In a micro servo's reduction train, this gear takes drive from one neighbour and hands it back, slower, to another on the same neighbouring pin. It turns freely on a greased, ground 1.5 mm pin at about 2,300 rpm.

Datum: its own underside, on the axis, z up. The driving pinion has 10 teeth, stands 4.5 mm away and covers z −0.25 to 0.6; the reduction there is 3.5:1. The driven wheel has 33 teeth, also 4.5 mm away, and covers z 0.75 to 1.55. Both are module 0.2, 20°, with profile shifts of +0.4 and −0.4.

A fixed pad lies at z −0.05, and another gear turns on the same pin above z 1.8. The case leaves a 7.5 mm round. At stall the teeth take 9 N from the driver and give 23 N to the driven wheel. Yearly need: 200,000.

The ratio and centres fix the teeth: 35 on the wheel and 12 on the pinion. The wheel is shifted in by 0.4 module to suit its driver, giving a 7.24 mm tip that clears the case. The pinion is shifted out by the same amount, so its root is 2.06 mm. Over a 1.53 mm bore that leaves a 0.265 mm wall, too thin to press a separate pinion onto a hub. Wheel and pinion are therefore one metal injection moulding in 16MnCr5, case hardened.

The wheel's face is only 0.5 mm, as it carries 9 N. The pinion's is 1.15 mm and covers the whole driven wheel. A 0.1 mm collar below root diameter tops the pinion, so the gear above rubs on a plain ring and not on tooth ends. At 1.75 mm overall, 0.05 mm stays free at each end.

The model, in CadQuery:

```python
"""Second gear."""

import math
import cadquery as cq

FINE_LEAD = 0.15
STAGES = [(0.2, 9, 35, 0.5), (0.2, 10, 35, 0.5), (0.2, 12, 33, 0.8), (0.2, 10, 35, 1.8), (0.3, 10, 23, 3.0)]
PRESSURE_ANGLE, SHIFT, TOPPING = 20, 0.4, 0.05  # in modules: pinions are shifted out and topped for a wider tip land, wheels shifted in
BACKLASH = [0.04, 0.04, 0.035, 0.02, 0.03]
CENTRES = [module * (pinion + wheel) / 2 for module, pinion, wheel, _ in STAGES]
OUTPUT_X = -6.6
PIN_A_X = OUTPUT_X + CENTRES[4]
PIN_B_X = PIN_A_X + CENTRES[3]
MOTOR_X = PIN_B_X + CENTRES[0]
PIN_A_D = 1.5
PIN_B_D = 1.0
PIN_PLAY = 0.03  # of the gears' bores, which are hardened at size, on the ground pins
WHEEL_GAP, COLLAR_H = 0.25, 0.1
END_FLOAT = 0.15  # of each stack of two gears
END_PLAY = END_FLOAT / 3  # at each thrust face of a stack
DECK_Z, PAD_H = -0.8, 0.05  # the body's gear deck
WHEEL_Z = [DECK_Z + PAD_H + END_PLAY + WHEEL_GAP * k + sum(stage[3] for stage in STAGES[:k]) for k in range(4)]
GEAR_X = [PIN_B_X, PIN_A_X, PIN_B_X, PIN_A_X]
SPINDLE_X = [MOTOR_X, *GEAR_X, OUTPUT_X]
GEAR_PIN = [PIN_B_D, PIN_A_D, PIN_B_D, PIN_A_D]
PIN_B_BOSS_Z = WHEEL_Z[3] + STAGES[3][3] + COLLAR_H + END_PLAY
OUTPUT_Z = WHEEL_Z[3] + STAGES[3][3] + WHEEL_GAP  # underside of the output wheel
PIN_A_BOSS_Z = OUTPUT_Z + STAGES[4][3] + COLLAR_H + END_PLAY
GEAR_TOP = [WHEEL_Z[2], WHEEL_Z[3], PIN_B_BOSS_Z, PIN_A_BOSS_Z]


def polar(radius, angle):
    return radius * math.cos(angle), radius * math.sin(angle)


def tip_diameter(module, teeth, shift):
    return module * (teeth + 2 + 2 * shift)


def root_diameter(module, teeth, shift):
    return module * (teeth - 2.5 + 2 * shift)


def gear_outline(module, teeth, shift, thinning=0.0, topping=0.0, phase=0.0, full_round=False):
    """Involute teeth with round roots; a full round is tangent to both flanks. At phase 0 a tooth points along +x."""
    alpha = math.radians(PRESSURE_ANGLE)
    base = module * teeth / 2 * math.cos(alpha)
    tip, root = tip_diameter(module, teeth, shift - topping) / 2, root_diameter(module, teeth, shift) / 2

    def half(radius):
        roll = math.acos(min(1, base / radius))
        return (math.pi / 2 + 2 * shift * math.tan(alpha) - thinning / module) / teeth + math.tan(alpha) - alpha - math.tan(roll) + roll

    gap = math.pi / teeth - half(base)
    foot = root * math.cos(gap) / (1 - math.sin(gap)) if full_round else root + 0.25 * module
    start = max(base, foot)
    radii = [start + (tip - start) * k / 4 for k in range(5)]
    pitch = 2 * math.pi / teeth
    outline = cq.Workplane("XY").moveTo(*polar(foot, phase * pitch - half(start)))
    for k in range(teeth):
        middle = (k + phase) * pitch
        if foot < base:
            outline = outline.lineTo(*polar(base, middle - half(base)))
        outline = (
            outline.spline([polar(r, middle - half(r)) for r in radii[1:]], includeCurrent=True)
            .threePointArc(polar(tip, middle), polar(tip, middle + half(tip)))
            .spline([polar(r, middle + half(r)) for r in reversed(radii[:-1])], includeCurrent=True)
        )
        if foot < base:
            outline = outline.lineTo(*polar(foot, middle + half(base)))
        outline = outline.threePointArc(polar(root, middle + pitch / 2), polar(foot, middle + pitch - half(start)))
    return outline.close()


def wheel_outline(stage):
    module, _, teeth, _ = STAGES[stage]
    return gear_outline(module, teeth, -SHIFT, thinning=BACKLASH[stage], full_round=True)


def pinion_outline(stage):
    """In mesh with the stage's wheel, which has a tooth along +x."""
    module, teeth, wheel, _ = STAGES[stage]
    on_the_far_side = wheel if SPINDLE_X[stage + 1] > SPINDLE_X[stage] else teeth
    return gear_outline(module, teeth, SHIFT, topping=TOPPING, phase=0 if on_the_far_side % 2 else 0.5)


k = 1

height = GEAR_TOP[k] - END_PLAY - WHEEL_Z[k]
module, teeth, _, _ = STAGES[k + 1]
bore = (GEAR_PIN[k] + PIN_PLAY) / 2
wheel = wheel_outline(k).extrude(STAGES[k][3])
pinion = pinion_outline(k + 1).extrude(height - COLLAR_H)
collar = cq.Workplane("XY").circle(root_diameter(module, teeth, SHIFT) / 2 - 0.02).extrude(height)
lead = cq.Workplane(obj=cq.Solid.makeCone(bore + FINE_LEAD, bore, FINE_LEAD))

result = (
    wheel.union(pinion)
    .union(collar)
    .cut(cq.Workplane("XY").circle(bore).extrude(height))
    .cut(lead)
)
```
